In a CVD injector, each gas enters a long bore at one end and leaves through a 0.8 mm slot along the lower half of that bore. I need an insert that spreads the flow evenly to within 4% over 200 mm or more.

Distances run from the face of the manifold that feeds the insert. The manifold has a socket of 5.9 mm, 10 mm deep behind that face. In front of it come a hole of 6.3 mm through a 14 mm cap, then the bore, 9.3 mm wide, from 14 to 244 mm. Beyond lies a blind pocket, 6.3 mm wide and 10.5 mm deep. A separate plug closes the insert's far end and reaches 5 mm past it.

The gases are TEOS vapour, ozone or nitrogen at 60 to 80 °C. Loose burrs would land on wafers. Each injector has five bores: 500 a year.

An end feed spreads gas evenly when the outlets resist it far more than the tube. This insert is a 6 mm tube of 316L, bore 5.05 mm, with fifty 0.4 mm holes.

The holes total 6.3 mm² against 20 mm² of bore. Entry dynamic pressure is (6.3/20)² = 10% of that in the holes, or 3.6% of their pressure drop at a discharge factor of 0.6. Flow then varies by about 2%, still to be tested. With 0.6 mm holes the same sum gives 9%.

At 4.5 mm pitch the row spans 220.5 mm of the 230 mm slot. It faces away from the slot, so the gas spreads through the 1.65 mm gap round the tube.

The tube is 258 mm long: 10 mm in the socket, 4 mm in the far pocket, where the plug still has 1.5 mm for growth. Stock tube is sawn, drilled and honed free of burrs, its socket end ground to 5.93 mm for a press fit.

CAD program (build123d, mm):

```python
"""Metering tube, with y = 0 at the middle of the slot: the manifold's face is at y = -129, and z points up."""

from build123d import *

LINE_D = 6
BLOCK_L = 230
CAP_T = 14
CAP_Y = BLOCK_L / 2 + CAP_T
TUBE_ENTRY = 4
TUBE_END = 5.93
TUBE_SEAT = 10
METER_Y = -CAP_Y - TUBE_SEAT
METER_L = TUBE_SEAT + CAP_T + BLOCK_L + TUBE_ENTRY
METER_BORE = 5.05
METER_HOLE, METER_PITCH, METER_COUNT = 0.4, 4.5, 50  # the holes add up to a third of the bore, and so blow evenly
UP = (Align.CENTER, Align.CENTER, Align.MIN)


def straight_tube(d, wall, start, length):
    """A tube along y."""
    with BuildPart() as cut:
        with BuildSketch(Plane.XZ.offset(-start)):
            Circle(d / 2)
            Circle(d / 2 - wall, mode=Mode.SUBTRACT)
        extrude(amount=-length)
    return cut.part


with BuildPart() as meter:
    add(straight_tube(LINE_D, (LINE_D - METER_BORE) / 2, METER_Y, METER_L))
    add(straight_tube(LINE_D, (LINE_D - TUBE_END) / 2, METER_Y, TUBE_SEAT), mode=Mode.SUBTRACT)
    with GridLocations(0, METER_PITCH, 1, METER_COUNT):
        Cylinder(METER_HOLE / 2, LINE_D, align=UP, mode=Mode.SUBTRACT)  # away from the slot

result = meter.part
```
